A switch box of at most 12 kg, 224 mm wide, hangs on a workshop or outdoor wall from a bracket at its top edge and another at its foot. The upper one lies between the wall and the box's flat steel back, and takes M6 or 1/4 inch bolts, the outer pair 180 mm apart and centred on the box; a fitter must get a socket spanner onto them from the front, above the box, whose door stands 4.5 mm higher. When someone pulls the middle of the door's free edge with 200 N, about 130 N reaches one outer bolt, straight off the wall; 3,000 brackets are needed a year.

The bracket only has to carry the box's edge out to bolts that a spanner can reach, so a flat plate does it, 204 x 65 x 2 mm. It is laser-cut from DC01 with no bends, welded to the box and powder coated with it.

The lower 36 mm lap the box's back and take the welds. The bolt holes lie 15 mm above the box, so a socket 15 mm wide still clears the door by 3. They are 8 mm across, which leaves 1.65 mm of play on a 1/4 inch bolt for badly drilled holes. A third hole lies midway.

The pull off the wall decides the thickness. At the box's edge, 130 N on a 15 mm arm is 1,950 N mm. If only the 27 mm of width nearest the bolt carries it, the section modulus is 27 x 2²/6 = 18 mm³ and the stress 108 MPa. DC01 can be counted on for 140. That holds only if the plate is welded at the edge itself, since the pull parts it from the box's back down to the first weld: with spot welds 10 mm below the edge the arm is 25 mm and the stress, on the same width, 181 MPa. So a 2 mm fillet weld must run along the box's top edge over the last 27 mm at each end of the plate.

The model, in build123d:

```python
"""Upper bracket."""

from build123d import *

PLATE = 2
LAP = 18
BRACKET_W = 204
BRACKET_PITCH = 90
BRACKET_OUT = 15
BRACKET_EDGE = 14
CUT = Mode.SUBTRACT


def outline(points, r=0):
    """A polygon with rounded corners, run counterclockwise."""
    points = [Vector(p) for p in points]
    if sum(a.cross(b).Z for a, b in zip(points, points[1:] + points[:1])) < 0:
        points.reverse()
    face = Face(Wire.make_polygon(points))
    return face.fillet_2d(r, face.vertices()) if r else face


def rect(x0, x1, y0, y1, r=0):
    return outline([(x0, y0), (x1, y0), (x1, y1), (x0, y1)], r)


def disc(at, d):
    return Face(Wire.make_circle(d / 2, Plane(Vector(at))))


def pad(face, z0, z1, draft=0, mode=Mode.ADD):
    """Extrudes a face from z0 to z1, narrowing by the draft."""
    face = face.moved(Pos(0, 0, z0))
    return extrude(face if z1 > z0 else -face, abs(z1 - z0), taper=draft, mode=mode)


def holes(places, d, z0=-10, z1=10):
    for place in places:
        pad(disc(place, d), z0, z1, mode=CUT)


with BuildPart() as p:  # holes for M6 or 1/4 inch bolts
    pad(rect(-BRACKET_W / 2, BRACKET_W / 2, -2 * LAP, BRACKET_OUT + BRACKET_EDGE, 5), 0, PLATE)
    holes([(i * BRACKET_PITCH, BRACKET_OUT) for i in (-1, 0, 1)], 8)

result = p.part
```
